We need the carrier that holds a 27 inch portrait display in a guide robot, and the robot's face to it. Datum: the screen's centre, depths measured back from the glass.

The display weighs 4.9 kg and is 356 mm wide and 620 mm tall. Its case is 25 mm deep, but 36 mm over the middle 200 × 300 mm, where four M4 threads sit on a 100 mm square.

Behind, two frame flanges face forward at 39 mm depth, with 5.5 mm holes at x ±137, y −160, 0 and 160. In front, the face assembly offers lugs whose rear surfaces lie at 16 mm depth, from x 191 to 208 on both sides, with M3 threads at x ±197 and the same three heights. All its screws must go in from behind.

Visitors press the middle of the screen with 100 N. 300 a year.

Two mounting planes, 16 and 39 mm deep, with the display between them: that is a hat section. One sheet of 3.04 mm 5052-H32, laser cut and bent four times, gives a back web for the display and the frame, and two front flanges for the face. It is 420 mm tall and 412 mm wide, with 4 mm free at each side of the display.

A 100 N press reaches the web through the display's screws. With 50 N a side on an 87 mm arm, over the 152 mm band between the windows, that is 4,350 / 234 = 19 MPa.

The web has 4.5 mm holes on the 100 mm square, and 5.4 mm holes for M4 clinch nuts at x ±137. The nuts stand in the room beside the display's deeper middle. The flanges have 3.4 mm holes, so the face is screwed on from behind. Two windows, 200 × 104 mm, lie above and below the display's screws.

CAD program (build123d, mm):

```python
"""Display cradle."""

from build123d import *

SHEET = 1.9  # default thickness in bent(); the cradle is made of ALLOY
ALLOY = 3.04  # aluminium sheet: this cradle, and the plate of the face in front of it
BEND_R = 1.9
CLEAR = {3: 3.4, 4: 4.5, 5: 5.5, 6: 6.6}
CLINCH = {3: (4.2, 6.3, 1.5), 4: (5.4, 7.9, 2)}  # clinch nuts: hole, body, height
PANEL_T = 3
TAPE_T = 1
FACE_PLATE_FRONT = PANEL_T + TAPE_T
FACE_PLATE_BACK = FACE_PLATE_FRONT + ALLOY
DISPLAY_BACK = 36
VESA = 100
RAIL_T = 9
CRADLE_X, CRADLE_EDGE, CRADLE_HALF = 182, 206, 210
FACE_SCREW_X, FACE_SCREW_V = 197, (-160, 0, 160)
FACE_SCREWS = [(s * FACE_SCREW_X, v) for s in (-1, 1) for v in FACE_SCREW_V]


def corners(x, y):
    return [(i * x, j * y) for i in (-1, 1) for j in (-1, 1)]


CHEEK_SCREW_X = 137
CHEEK_SCREWS = [(s * CHEEK_SCREW_X, v) for s in (-1, 1) for v in FACE_SCREW_V]


def holes(*groups):
    """A sketch of round holes from (diameter, centres) groups."""
    with BuildSketch() as sketch:
        for d, centres in groups:
            with Locations(*centres):
                Circle(d / 2)
    return sketch.sketch


def bent(*points, radius=BEND_R, thickness=SHEET):
    """The section of bent sheet along a centre line."""
    with BuildSketch() as section_:
        with BuildLine():
            FilletPolyline(*points, radius=radius + thickness / 2)
        trace(line_width=thickness)
    return section_.sketch


CRADLE_BACK = DISPLAY_BACK + ALLOY
CRADLE_FRONT = FACE_PLATE_BACK + RAIL_T

x, low, high = CRADLE_X + ALLOY / 2, ALLOY / 2, CRADLE_BACK - CRADLE_FRONT - ALLOY / 2
with BuildPart() as cradle:
    with BuildSketch(Plane((0, 0, -CRADLE_FRONT), x_dir=(1, 0, 0), z_dir=(0, 1, 0))):
        add(bent((-CRADLE_EDGE, low), (-x, low), (-x, high), (x, high), (x, low), (CRADLE_EDGE, low), radius=ALLOY, thickness=ALLOY))
    extrude(amount=CRADLE_HALF, both=True)
    with BuildSketch():
        with Locations((0, -128), (0, 128)):
            RectangleRounded(200, 104, 15)
        add(holes((CLEAR[4], corners(VESA / 2, VESA / 2)), (CLINCH[4][0], CHEEK_SCREWS), (CLEAR[3], FACE_SCREWS)))  # VESA 100
    extrude(amount=-CRADLE_BACK, mode=Mode.SUBTRACT)

result = cradle.part
```
